A spit motor hangs beside the lid of a gas grill, on a bracket at the right. The motor is bought and its mount is given.

Datum: the top of the side shelf, and the outer face of the upright that the motor slides over.
- Upright: 64 mm wide, 3 thick, with a slot 20 mm wide, open at the top. The spit's axis is 89 mm above the datum.
- Motor: 2 kg, centred 60 mm outboard.
- Two M6 nuts sit in the grill's deck, 38 and 57 mm inboard, on the spit's centre line. The deck is 4 mm lower than the shelf, which begins 26 mm inboard, and 4 mm spacers fill the step.
- The lid's end passes 19 mm inboard. Its lower edge is cut away round the spit, and stays at least 65 mm above the shelf's top across the upright's width, so a foot can pass under it.
- Outdoors, beside the hot lid.
- 3,000 a year.

An angle is enough: the motor's mount gives the upright, and the nuts give the foot. Both come from one strip of 3 mm stainless 304, which needs no paint for the motor to scrape off. It is laser-cut, folded once and tumbled to take the burrs off the edges that the motor slides over.

The upright is 152 mm high, so the slot is 63 mm long from its top to the spit's axis. That guides the motor well before the spit seats. The slot leaves 44 mm of plate, the weakest section: 2 kg at 60 mm is 1.2 N·m, and over 66 mm³ that makes 18 MPa.

The foot runs 67 mm inboard, across the shelf's edge to the deck, because the nuts are there. It lies on the shelf outboard of the bolts, so the motor's weight presses it down. Two 7 mm holes take the M6 bolts. The upright's inner face stays 16 mm clear of the lid.

CAD program (CadQuery, mm):

```python
"""Motor bracket."""

import cadquery as cq

HEAVY = 3
BOLT_CLEAR = 7
SPIT_Z, BRACKET_X, BRACKET_Z = 1062, 542, 1125
BRACKET_HOLES = (485, 504)
SHELF_Z = 973

high = BRACKET_Z - SHELF_Z
foot = BRACKET_HOLES[0] - 10 - BRACKET_X
bend = 2 * HEAVY  # outer radius; the inner one is HEAVY

# the spit's motor slides down over its edges; its foot reaches to the deck
bracket = (
    cq.Workplane("XZ")
    .moveTo(foot, 0)
    .lineTo(-bend, 0)
    .tangentArcPoint((0, bend), relative=False)
    .lineTo(0, high)
    .lineTo(-HEAVY, high)
    .lineTo(-HEAVY, bend)
    .tangentArcPoint((-bend, HEAVY), relative=False)
    .lineTo(foot, HEAVY)
    .close()
    .extrude(32, both=True)
)

slot = (
    cq.Workplane("YZ", origin=(0, 0, high))
    .slot2D(2 * (BRACKET_Z - SPIT_Z) + 20, 20, 90)
    .extrude(-HEAVY)
)

bolts = (
    cq.Workplane("XY")
    .pushPoints([(x - BRACKET_X, 0) for x in BRACKET_HOLES])
    .circle(BOLT_CLEAR / 2)
    .extrude(HEAVY)
)

result = bracket.cut(slot).cut(bolts)
```
